Please design the cross tie that joins the lower edges of a conveyor's two side walls near each roller. It must also leave no gap in which the returning belt could draw in a finger.

The walls are 25 mm thick with 296 mm between them. Each has a T-slot for M6 slot nuts in its underside, 12.5 mm outward from the inner face. The tie sits 90 mm inboard of the roller axis. Up to 60 mm from that axis, end cap tongues fill the inner lower corners.

The belt's lower run is 283 mm wide and passes 28.6 mm above the walls' underside. It weighs 1.7 kg a metre, is pulled with at least 600 N and hangs free for about 0.5 m here. It must not rub on the tie.

No part or belt load reaches the tie, only knocks on the walls. Hot oil and water drip on it all shift, and hands meet its edges. Yearly need: 200.

A flat strip would tie the walls but leave 28.6 mm under a moving belt, enough for a hand. So both long edges are folded up between the walls and end 4 mm below the belt. The belt sags about 17 × 0.5² / (8 × 600) = 0.9 mm, so it still runs clear.

The strap is 2 mm 304 sheet, which stands the hot oil and water without a coating that could chip. It is laser-cut and folded to a channel 50 mm wide. Its flat ends run out under the walls to 346 mm overall, with two 6.6 mm holes 321 mm apart for M6 screws into the slots.

The flanges stop 2.5 mm short of each wall. Reliefs 6 mm deep at their ends keep the folds from tearing into the flat ends. At 50 mm wide, the strap stays 5 mm clear of the end cap tongues. The cut outline is chamfered 0.3 mm on both sides and brushed, because hands reach it from below.

The part in build123d (millimetres):

```python
"""Tie strap."""

from functools import cache
from build123d import *

CLEAR = {4: 4.5, 5: 5.5, 6: 6.6, 8: 9, 10: 11, 16: 17.5}  # clearance holes
EDGE_BREAK = 0.3  # of sheet edges that a hand meets
BODY_Z = 570
INNER = 148
SIDE_T = 25
AXIS_V = 80
STRIP_V = 113
CROSS_H = 25
STRAP_W = 50
STRAP_T = 2
STRAP_R = 3
STRAP_GAP, STRAP_RELIEF = 4, (2.5, 6)  # the straps' flanges end so near the belt's lower run that no finger is drawn in
OUTER = INNER + SIDE_T
SLOT_X = INNER + SIDE_T / 2
AXIS_Z = BODY_Z + AXIS_V
BED_T = 1.5
WIRE_T = 1.2
ROD_D = 2
BED_TOP = BODY_Z + STRIP_V + CROSS_H / 2 + BED_T
BELT_T = ROD_D + 2 * WIRE_T
BELT_TOP = BED_TOP + BELT_T
SKID_H = 2 * AXIS_Z - BELT_TOP - BODY_Z
SIDES = (1, -1)  # right, left
CUT = Mode.SUBTRACT


def folded(points, thick, radius):
    """The section of a bent sheet, from the corners of its middle line and its inside radius."""
    with BuildSketch() as sketch:
        with BuildLine():
            FilletPolyline(*points, radius=radius + thick / 2)
        trace(line_width=thick)
    return sketch.sketch


def edges_broken(sheet, thick):
    """A sheet piece with its cut outline chamfered on both sides. The holes stay square."""
    with BuildPart() as piece:
        add(sheet)
        narrow = piece.faces().filter_by(lambda face: 2 * face.area < thick * face.outer_wire().length)
        cut = narrow.filter_by(lambda face: any(abs(edge.length - thick) < 0.001 for edge in face.edges()))
        cut_edges = set(cut.edges())
        chamfer([edge for face in piece.faces() - cut for edge in face.outer_wire().edges() if edge in cut_edges], EDGE_BREAK)
    return piece.part


def folded_strap():
    """Between the side profiles both its edges are folded up, as finger guards under the belt. Its underside lies on z = 0, the walls' underside on z = 2."""
    edge, top, (notch, deep) = (STRAP_W - STRAP_T) / 2, STRAP_T + SKID_H - STRAP_GAP, STRAP_RELIEF
    channel = folded([(-edge, top), (-edge, STRAP_T / 2), (edge, STRAP_T / 2), (edge, top)], STRAP_T, STRAP_T)
    with BuildPart() as strap:
        with BuildSketch():
            RectangleRounded(2 * OUTER, STRAP_W, STRAP_R)
            with Locations(*[(0, e * STRAP_W / 2) for e in SIDES]):
                Rectangle(2 * INNER, 2 * deep, mode=CUT)
        extrude(amount=STRAP_T)
        extrude(Plane.YZ * channel, amount=INNER - notch, both=True)
        with Locations(*[(s * SLOT_X, 0) for s in SIDES]):
            Hole(CLEAR[6] / 2)
    return strap.part


@cache
def make_tie_strap():
    return edges_broken(folded_strap(), STRAP_T)


result = make_tie_strap()
```
